By turning this part 45°, a gloved hand locks a lid onto a connector's mouth and squeezes its gasket. Datum: centre of the mouth rim, z forward; angles anticlockwise from 3 o'clock, seen from the front.

- Lid: a disc 104 mm across, z 3 to 6. The part stays on it and turns freely. Two pips on its front face, 47 to 51 mm from the axis, 1.8 high, at 174 to 179° and opposite, end the unlocking turn. Notches in the disc pass anything beyond 42.7 mm, at 187 to 226° and opposite.
- Mouth: two ramps at 143 to 180° and opposite, standing out from 40.8 to 47.75 mm. Their rear faces slope 4° about z -15.4, with a stop block at the 143° end.
- The lid's hinge arm passes inside, up to 51.1 mm from the axis. A bracket lies behind z -27.9.

The gasket pushes back with 190 N; a hand may twist with 10 N m. 10,000 a year.

The ring stays under the gasket's load for as long as the lid is locked, so it is PA6-GF30. Injection moulding gives grips, catches and snaps in one shot.

Its bore is 105 mm, clear of both disc and arm. A 2.1 mm flange in front, open to 92 mm, presses on the lid. Two catches behind reach in to 43 mm, overlapping the ramps by 4.75 mm, and their faces slope the same 4 degrees so that they bear flat. Each carries 95 N.

Two barbs, 0.8 mm deep, snap behind the lid's edge and keep the ring on. Catches and barbs would be undercuts, so windows through the flange above them let the mould open in a straight pull. The lid's pips run in the same windows, and the windows' ends are the unlocking stop.

Twelve raised ribs give a wet glove its grip. The ring is 27.5 mm long and starts at z -19.4, ahead of the bracket.

The part in build123d (millimetres):

```python
"""Bayonet ring. Its z 0 is the ring's rear end, 19.4 mm behind the mouth rim; sizes named _AT run from 84.4 mm behind the rim."""

from math import radians, tan
from build123d import *

WALL, PLAY, EDGE = 3, 0.3, 0.8
DRAFT, LEAST_DRAFT = 1, 0.5  # the least goes where a fit allows no more
MOUTH_AT = 84.4
RING_AT, RING_L, RING_R, GRIP_R, RING_BORE_R, BAND_L = 65, 27.5, 57, 55, 52.5, 7.5
GRIPS, GRIP_RIB_R, PAD_FROM, PAD_TO, PAD_L, PAD_SLOPE = 12, 5, 197, 287, 19, 3.5
CATCH_R, CATCH_FROM, CATCH_TO, CATCH_LEAD = 43, 143, 180, 5
RAMP_AT = 69
RAMP_SLOPE = 4
FLANGE_R, UNLOCK, STOP, BARB, BARB_ARC = 46, 45, 6, 0.8, 9
WINDOW_FROM = CATCH_TO - UNLOCK - STOP
GASKET_T = 4
SQUEEZE = 1
LID_AT = MOUTH_AT + GASKET_T - SQUEEZE
LID_R = 52
BARB_Z, FLANGE_Z = LID_AT - RING_AT, LID_AT - RING_AT + WALL


def turned(*points):
    """A solid of revolution about z from (radius, z) corners."""
    with BuildPart() as body:
        with BuildSketch(Plane.XZ):
            Polygon(*points, align=None)
        revolve(axis=Axis.Z)
    return body.part


def tapered(r, z0, z1, draft=LEAST_DRAFT):
    """A round core or boss of radius r at z0, with draft toward z1."""
    return turned((0, z0), (r, z0), (r - tan(radians(draft)) * abs(z1 - z0), z1), (0, z1))


def drafted(sketch, z0, z1, draft=LEAST_DRAFT):
    """The sketch at z0, extruded with draft toward z1."""
    way = Vector(0, 0, z1 - z0)
    prisms = [Solid.extrude(face, way) for face in sketch.faces()]
    solids = [prism.draft(prism.faces().sort_by(Axis.Z)[1:-1], Plane((0, 0, 0), z_dir=way), draft) for prism in prisms]
    return Pos(0, 0, z0) * (Part() + solids)


def blunt(solid, end, radius=EDGE):
    """The solid with the edges of its lower (0) or upper (-1) end rounded."""
    return solid.fillet(radius, solid.edges().group_by(Axis.Z)[end])


def pair(solid):
    """The solid and its twin across the axis."""
    return [solid, solid.mirror(Plane.XZ).mirror(Plane.YZ)]


def sector(r0, r1, start, end, lead=0):
    """Part of a ring; lead cuts its inner corner back at the start."""
    with BuildSketch() as outline:
        with BuildLine():
            outer = CenterArc((0, 0), r1, start, end - start)
            inner = CenterArc((0, 0), r0, end, start + lead - end)
            Line(outer @ 1, inner @ 0)
            Line(inner @ 1, outer @ 0)
        make_face()
    return outline.sketch


def ramp_plane(z, angle=(CATCH_FROM + CATCH_TO) / 2, slope=RAMP_SLOPE):
    """The sloping face on which a catch of the ring meets its ramp."""
    return Plane(Pos(0, 0, z) * Rot(Z=angle) * Rot(X=slope))


def ring_window():
    """The opening of the ring's flange over one catch and one barb; a pip of the lid runs in it."""
    with BuildPart() as window:
        add(drafted(sector(CATCH_R - 1, RING_R, CATCH_FROM - 1, CATCH_TO + 1), RING_L, 0, DRAFT))
        split(bisect_by=ramp_plane(RAMP_AT - RING_AT))
        add(drafted(sector(CATCH_R - 2, RING_R, WINDOW_FROM, CATCH_FROM + STOP), RING_L, BARB_Z, DRAFT))
        add(tapered(RING_BORE_R + PLAY, RING_L, 0), mode=Mode.INTERSECT)
    return window.part


with BuildPart() as ring:
    with BuildSketch(Plane.XZ) as section:
        Polygon((0, 0), (GRIP_R, 0), (GRIP_R + 0.2, WALL), (RING_R, WALL), (RING_R - 0.1, BAND_L), (GRIP_R + 0.4, BAND_L),
                (GRIP_R, RING_L), (0, RING_L), align=None)
        fillet([v for v in section.vertices() if abs(v.X - GRIP_R) < 0.01], 1.2)
    revolve(axis=Axis.Z)
    # Grip ribs, and the wide pad out of whose slope four of them rise
    with PolarLocations(RING_R - GRIP_RIB_R - 0.2, GRIPS, PAD_FROM):
        add(blunt(tapered(GRIP_RIB_R, BAND_L, RING_L - 1, DRAFT), -1))
    add(drafted(sector(RING_BORE_R, RING_R - 0.1, PAD_FROM, PAD_TO), BAND_L, PAD_L, PAD_SLOPE))
    add(blunt(tapered(RING_BORE_R, 0, FLANGE_Z), -1), mode=Mode.SUBTRACT)
    add(tapered(FLANGE_R, RING_L, FLANGE_Z), mode=Mode.SUBTRACT)
    # Two catches, and two barbs that snap behind the lid's rim
    with BuildSketch(Plane.XY.offset(0.5)), PolarLocations(0, 2):
        add(sector(CATCH_R, RING_BORE_R + 1, CATCH_FROM, CATCH_TO, CATCH_LEAD))
    extrude(amount=BAND_L)
    for angle in (WINDOW_FROM + 2, WINDOW_FROM + 182):
        with BuildSketch(Plane.XZ.rotated((0, 0, angle))):
            Polygon((LID_R - BARB, BARB_Z), (LID_R - BARB, BARB_Z - BARB), (LID_R + 1, BARB_Z - 5),
                    (LID_R + 1, BARB_Z), align=None)
        revolve(axis=Axis.Z, revolution_arc=BARB_ARC)
    add(pair(ring_window()), mode=Mode.SUBTRACT)

result = ring.part
```
